Below the front doors of a floor-standing cabinet, the base frame has to be covered where operators' toes come close. The cover joins a front panel 1,096 mm wide with sides 180 mm deep, whose door opening ends 194 mm above the floor; the frame's underside is at 122 mm, its front face lies 34 mm behind the panel's, and its sides lie 5.5 mm inside the panel's. Two door hinges, 8 mm thick, must be held just under the opening's edge, and a door stop is joined 12 mm below that edge. Forty are built a year.

The cover continues the panel's front and sides down to the frame's underside, so it is 72 mm high, 1,096 wide and 180 deep. It is laser-cut and folded from 1.5 mm DC01, welded to the panel and powder-coated with it.

The front has two jobs at two heights. Its upper 32 mm are upright and flush with the panel: hinges and door stop need a flat face to be welded to, and both lie within 12 mm of the top. The lower 40 mm slope back by 14 mm to make room for toes. At the bottom the slope is still about 18 mm clear of the frame.

The sides stay 4 mm off the frame, so a weldment that is a little out doesn't push the skin. Front, slope and sides can't all fold round one corner. The slope therefore stops 3.5 mm short of each side's outer face, and the joint is closed by welding and dressed before coating. For this, each side's front edge follows the slope, from 14 mm back at the bottom to the front face 40 mm up. An upright edge, 14 mm back, would leave a three-cornered hole beside the slope, up to 14 mm wide and 40 mm high. What remains is a seam 2 mm wide, and at its top a slit up to 2 mm high, which frees the side's edge from the bend above. Both are wider than the sheet is thick, so they are welded with filler rod over a copper bar.

The model, in FreeCAD:

```python
"""Plinth: the cover under the front panel. z = 0 is its lower edge, 122 above the floor; y = 0 is the panel's front face, and y runs to the rear."""

import math
import FreeCAD as App
import Part
from FreeCAD import Vector

SHEET, BEND = 1.5, 2  # thickness, inside radius
CORNER = SHEET + BEND
SEAM = 2
BAY = 550  # half width of the space that panel and cover stand in
BASE = BAY - SEAM  # half width of panel and cover
PLINTH = 122
BEVEL_H, BEVEL_IN, SURROUND_D = 40, 14, 180  # bevel of the plinth, depth of the base's sides
FRONT_SILL = 194


def across(x):
    """Placement of a profile drawn in y and z, at x."""
    return App.Placement(Vector(x, 0, 0), App.Rotation(Vector(0, 1, 0), Vector(0, 0, 1), Vector(1, 0, 0)))


def outline(points, placement):
    """A polygon; a third number rounds that corner."""
    corners = []  # start, middle and end of each corner's arc
    for before, point, after in zip(points[-1:] + points[:-1], points, points[1:] + points[:1]):
        p = Vector(point[0], point[1], 0)
        if len(point) == 2:
            corners.append((p, None, p))
            continue
        r = point[2]
        a = (Vector(before[0], before[1], 0) - p).normalize()
        b = (Vector(after[0], after[1], 0) - p).normalize()
        half = a.getAngle(b) / 2
        reach = r / math.tan(half)
        middle = p + (a + b).normalize() * (r / math.sin(half) - r)
        corners.append((p + a * reach, middle, p + b * reach))
    edges = []
    for (start, middle, end), following in zip(corners, corners[1:] + corners[:1]):
        if middle is not None:
            edges.append(Part.Arc(start, middle, end).toShape())
        edges.append(Part.LineSegment(end, following[0]).toShape())
    face = Part.Face(Part.Wire(edges))
    face.Placement = placement
    return face


def fold(line, placement, t=SHEET, r=BEND):
    """Section of folded sheet that lies to the left of a line."""
    points = [Vector(x, y, 0) for x, y in line]
    ways = [(b - a).normalize() for a, b in zip(points, points[1:])]
    lefts = [Vector(-w.y, w.x, 0) for w in ways]
    first, last = points[0] + lefts[0] * t, points[-1] + lefts[-1] * t
    near, far = [line[0]], [(first.x, first.y)]
    for p, a, b in zip(points[1:], lefts, lefts[1:]):
        turns_left = a.cross(b).z > 0
        q = p + (a + b) * (t / (1 + a.dot(b)))
        near.append((p.x, p.y, r + t * turns_left))
        far.append((q.x, q.y, r + t * (not turns_left)))
    return outline([*near, line[-1], (last.x, last.y), *reversed(far)], placement)


def channel(half, depth, z0, z1):
    """A face on y = 0 with a flange going back at each side."""
    section = fold([(-half, depth), (-half, 0), (half, 0), (half, depth)], App.Placement(Vector(0, 0, z0), App.Rotation()))
    return section.extrude(Vector(0, 0, z1 - z0))


def make_plinth():
    top, clear = FRONT_SILL - PLINTH, BEVEL_H + 2
    half = BASE - CORNER
    front = fold([(0, top), (0, BEVEL_H), (BEVEL_IN, 0)], across(-half)).extrude(Vector(2 * half, 0, 0))
    sides = []
    for x in (-BASE, BASE - SHEET):  # each side's front edge follows the slope, and is slit free of the bend above
        side = outline([(CORNER, clear), (0, BEVEL_H), (BEVEL_IN, 0), (SURROUND_D, 0), (SURROUND_D, clear)], across(x))
        sides.append(side.extrude(Vector(SHEET, 0, 0)))
    return channel(BASE, SURROUND_D, clear, top).multiFuse([front, *sides]).removeSplitter()


result = make_plinth()
Part.show(result)
```
